- Carries one wheel's gearmotor and slides up and down as the suspension of a luggage robot.
- Datum: the axle at the gearbox's mounting face; z outward, y up, x along the robot (mm).
- Gearbox: spigot 84, flange 96 square, four M6 screws at (±40,±40). The motor, 60 square with rounded corners and 80 across them, starts 6 behind the face.
- Two upright 12 mm rods at x=±70, z=-12.7, with plain bushes 12 × 16 × 20.
- Springs, 25 across, stand round the rods and press down at y=50. Rubber stops have their tops at y=-42; the wheel must drop 15.
- Tyre's middle: z=39. Up to 520 N upward.
- Below y=-48 it passes an opening 108 long.
- Splashes from wet floors; 40 a year.

At 40 a year this is a plate milled from bar, with everything that must line up cut from the solid.

The 84 bore goes straight through. It centres the gearbox, and the motor's 80 mm corners fit inside it. Thickness is 25.4: enough to seat the 25 mm springs, and it leaves 4.7 of wall beside each 16 mm bush seat.

The ears end at y=-27, which is 15 above the stops. The middle goes on down to y=-50 to back the gearbox flange, and is 100 long to pass the opening with 4 to spare at each end.

The tyre pushes 39 + 12.7 = 51.7 mm outside the rods. With bushes at the top and bottom of 77 mm ears, 57 between middles, each carries 520 × 51.7 / 57 / 2 = 236 N, about 1 MPa. The seats are reamed with the plate on edge, and masked when it is anodised.

The part in CadQuery (millimetres):

```python
"""Carrier."""

import cadquery as cq

CARRIER_T = 25.4
CARRIER_SQUARE = 100
CARRIER_L = 170
EAR_LOW = 27
EAR_R = 7
EAR_TOP = CARRIER_SQUARE / 2  # the ears with the bushes reach EAR_TOP above the axle and EAR_LOW below it
GEARBOX_D = 84
GEARBOX_BOLT = 40
ROD_Y = 70
BUSH_D = 16
CHAMFER = 0.5

square, end = CARRIER_SQUARE / 2, CARRIER_L / 2

part = (
    cq.Workplane("XY")
    .polyline([
        (end, EAR_TOP), (end, -EAR_LOW), (square, -EAR_LOW), (square, -square),
        (-square, -square), (-square, -EAR_LOW), (-end, -EAR_LOW), (-end, EAR_TOP),
    ])
    .close()
    .extrude(-CARRIER_T)
)

# inner corners of the ears, then the outer corners
part = (
    part.edges("|Z")
    .filter(lambda e: abs(e.Center().x) < end - 1 and e.Center().y > -square + 1)
    .fillet(EAR_R)
)
part = part.edges("|Z and (<X or >X)").fillet(2)
part = part.edges("|Z and <Y").fillet(4)

# gearbox seat and its bolts
part = (
    part.faces(">Z").workplane(origin=(0, 0, 0))
    .cskHole(GEARBOX_D, GEARBOX_D + 2 * CHAMFER, 90)
)
part = (
    part.faces(">Z").workplane(origin=(0, 0, 0))
    .rarray(2 * GEARBOX_BOLT, 2 * GEARBOX_BOLT, 2, 2)
    .hole(6)
)

# bushes, chamfered at both ends
part = (
    part.faces(">Y").workplane(origin=(0, 0, -CARRIER_T / 2))
    .rarray(2 * ROD_Y, 1, 2, 1)
    .hole(BUSH_D)
)
part = part.faces("|Y").edges("%CIRCLE").chamfer(CHAMFER)

result = part
```
